- The upper disc of a small closed pump impeller. It carries the vanes and takes the drive from the shaft.
- Each impeller must give about 13.5 m of head with the outlet shut, at 3,450 rpm.
- Vanes: six curved 304 strips, 0.6 mm thick, joined to its underside between 18 and 44.3 mm radius.
- Shaft: 10 mm, with two flats 8.5 mm apart. Spacers of about 15 mm outside diameter clamp the disc from both sides with 3 kN.
- Room: chamber bore 107.6 mm; a fixed plate lies 3 mm above the top edges of the vanes.
- Load: 0.6 Nm of torque and 83 N of downward thrust.
- Coolant emulsion at up to 60 °C, with fine grit.
- Two per pump, so 40,000 a year.

Head sets the diameter. A small impeller gives roughly half of u²/g with the outlet shut. At 90 mm the rim runs at 16.3 m/s, so 16.3² / 9.81 / 2 = 13.5 m. The rim also ends 0.7 mm beyond the vane tips, which leaves metal to weld to.

A flat blank in 304 is enough, and it welds to vanes of the same steel. Rim and drive hole are cut in one press stroke, so the disc runs true without turning.

The sheet is 1 mm thick, which leaves 2 mm to the fixed plate above. The hole follows the shaft's two flats with 0.1 mm of play across them, so no key is needed. If the clamping slipped, 0.6 Nm over the 5.3 mm length of a flat would put about 115 N on each contact corner. Even on 1 mm² that is 115 N/mm², which 304 carries.

The part in build123d (millimetres):

```python
"""Back plate."""

from build123d import *

IMPELLER_D = 90
PLATE_T = 1
DRIVE_D = 10
DRIVE_AF = 8.5
SUB = Mode.SUBTRACT


def drive_hole():
    with BuildSketch() as hole:
        Circle(DRIVE_D / 2 + 0.05)
        Rectangle(DRIVE_AF + 0.1, 2 * DRIVE_D, mode=Mode.INTERSECT)
    return hole.sketch


with BuildPart() as plate:
    with BuildSketch():
        Circle(IMPELLER_D / 2)
        add(drive_hole(), mode=SUB)
    extrude(amount=PLATE_T)

result = plate.part
```
